- Covers the voltage test point on a 15 kV elbow, keeps water out and earths the metal electrode inside.
- Datum: the test point's axis is X, with the seat face at x = 25 (42 mm across).
- Earthed rubber collar: 35 mm across, x = 25 to 27.
- Rubber boss: 30 mm across, with a 34 mm bead. The bead's back slopes from x = 29 to 30, and the boss ends at x = 32.5.
- Electrode: 22 mm across, end face at x = 36.5; it needs a light, steady contact.
- A line worker pulls the cap off and refits it with a hooked stick; the hook needs a 14 mm hole.
- Nothing may stand beyond x = 93.
- Outdoors, under water at times, up to 70 °C.
- Our rubber tools do not release a steep, unbroken lip. Yearly need: 50,000.

One piece of conducting EPDM can seal, snap and earth at once. The bore is 33 mm, so the skirt stretches over the 35 mm collar; this unbroken contact keeps water out and takes the charge to earth. The collar is larger than the bead, so the bead cannot hold the skirt off it.

A full snap lip would stay on the mould's core. Six catches, each 25° wide, do its work: they reach in to 30 mm and hook 2 mm a side behind the bead. The gaps between them give the rubber room to spread as they strip off the core or pass the bead. Their lips are set 0.4 mm into the bead's slope, which draws the cap onto its seat.

A pip 2 mm high on the floor is pressed 1 mm by the electrode. The tab is 10 mm thick with a 15.5 mm hole for the hook and rounded edges, and ends at x = 72.

The model, in OpenSCAD:

```openscad
// Cap.

$fn = 180;

GRIP_ROUND = 2;
SEAT_X = 25;
COLLAR_X = 27;
BOSS_R = 15;
BOSS_X = 32.5;
BEAD_R = 17;
BEAD_X = 30;
BEAD_SLOPE = 1;
CAP_R = 21;
CAP_SHOULDER_X = 40;
CAP_TOP_X = 46.5;
CAP_TOP_R = 18;
CAP_EYE_X = 54.5;
CAP_EYE_R = 17.5;
CAP_HOLE = 15.5;
CAP_TAB = 10;
CAP_SQUEEZE = 0.5;
LIP_PRELOAD = 0.4;
GROOVE = 1.8;
CATCHES = 6;  // the cap's lip is divided evenly, so that it strips off its core
CATCH_ANGLE = 25;
CAP_FLOOR_X = 37.5;
PIP_R = 1;
PIP_HEIGHT = 2;
EDGE = 0.5;

eps = 0.02;
ARC_STEPS = 24;

function unit(v) = v / norm(v);
function turned(v, angle) = [v.x * cos(angle) - v.y * sin(angle), v.x * sin(angle) + v.y * cos(angle)];

// The arc that rounds corner c between its neighbours p and n.
function arc(p, c, n, radius) =
    let (a = unit(p - c), b = unit(n - c),
         half = acos(a * b) / 2,
         centre = c + unit(a + b) * radius / sin(half),
         start = c + a * radius / tan(half) - centre,
         sweep = -sign(cross(a, b)) * (180 - 2 * half))
    [for (i = [0 : ARC_STEPS]) centre + turned(start, sweep * i / ARC_STEPS)];

// A face through corners [x, radius]; a third number rounds that corner.
module outline(corners) {
    count = len(corners);
    points = [for (c = corners) [c[0], c[1]]];
    polygon([for (i = [0 : count - 1])
        each len(corners[i]) == 3
            ? arc(points[(i + count - 1) % count], points[i], points[(i + 1) % count], corners[i][2])
            : [points[i]]]);
}

// Turns an outline about the x axis.
module revolve(angle = 360) {
    rotate([0, 90, 0])
        rotate_extrude(angle = angle)
            mirror([1, -1, 0])
                children();
}

module grip_section(size) {
    offset(r = GRIP_ROUND)
        offset(delta = -GRIP_ROUND)
            square(size, center = true);
}

// The tab with its rounded rim and a hole for the hook.
module cap_tab() {
    difference() {
        hull() {
            translate([CAP_EYE_X, 0, 0])
                rotate([90, 0, 0])
                    rotate_extrude()
                        intersection() {
                            grip_section([2 * CAP_EYE_R, CAP_TAB]);
                            translate([0, -CAP_TAB / 2])
                                square([CAP_EYE_R, CAP_TAB]);
                        }
            translate([CAP_SHOULDER_X, 0, 0])
                rotate([90, 0, 90])
                    linear_extrude(eps)
                        grip_section([CAP_TAB, 2 * CAP_EYE_R]);
        }
        translate([CAP_EYE_X, 0, 0])
            rotate([90, 0, 0])
                rotate_extrude()
                    difference() {
                        translate([0, -CAP_TAB / 2 - eps])
                            square([CAP_HOLE / 2 + GRIP_ROUND, CAP_TAB + 2 * eps]);
                        translate([CAP_HOLE / 2 + CAP_TAB / 2, 0])
                            grip_section([CAP_TAB, CAP_TAB]);
                    }
    }
}

// The outside of the cap: a skirt, and a tab with a hole for the hook.
module cap_body() {
    cap_tab();
    revolve()
        outline([[SEAT_X, 0], [SEAT_X, CAP_R, EDGE], [CAP_SHOULDER_X, CAP_R, 2],
                 [CAP_TOP_X, CAP_TOP_R], [CAP_TOP_X, 0]]);
}

// A rib in the cap's bore with a groove for the bead. Its lip snaps behind the bead and holds the cap against the pip.
module cap_catch() {
    r = BEAD_R - CAP_SQUEEZE;
    revolve(CATCH_ANGLE)
        outline([[COLLAR_X, BEAD_R], [COLLAR_X, r + eps], [COLLAR_X + r - BOSS_R, BOSS_R],
                 [BEAD_X - BEAD_SLOPE + LIP_PRELOAD, BOSS_R],
                 [BEAD_X, r + eps], [BEAD_X + GROOVE, r + eps],
                 [BOSS_X + LIP_PRELOAD, BOSS_R],
                 [CAP_FLOOR_X + eps, BOSS_R], [CAP_FLOOR_X + eps, BEAD_R]]);
}

// The bore squeezes the bead and the shield's collar, and a pip on its floor presses on the electrode.
module cap_bore() {
    r = BEAD_R - CAP_SQUEEZE;
    pip_x = CAP_FLOOR_X - PIP_HEIGHT;
    difference() {
        revolve()
            outline([[SEAT_X - eps, 0], [SEAT_X - eps, BEAD_R], [SEAT_X, BEAD_R],
                     [SEAT_X + CAP_SQUEEZE, r], [CAP_FLOOR_X, r, 1],
                     [CAP_FLOOR_X, 2 * PIP_R], [pip_x, PIP_R], [pip_x, 0]]);
        for (n = [0 : CATCHES - 1])
            rotate([n * 360 / CATCHES + 90 - CATCH_ANGLE / 2, 0, 0])
                cap_catch();
    }
}

difference() {
    cap_body();
    cap_bore();
}
```
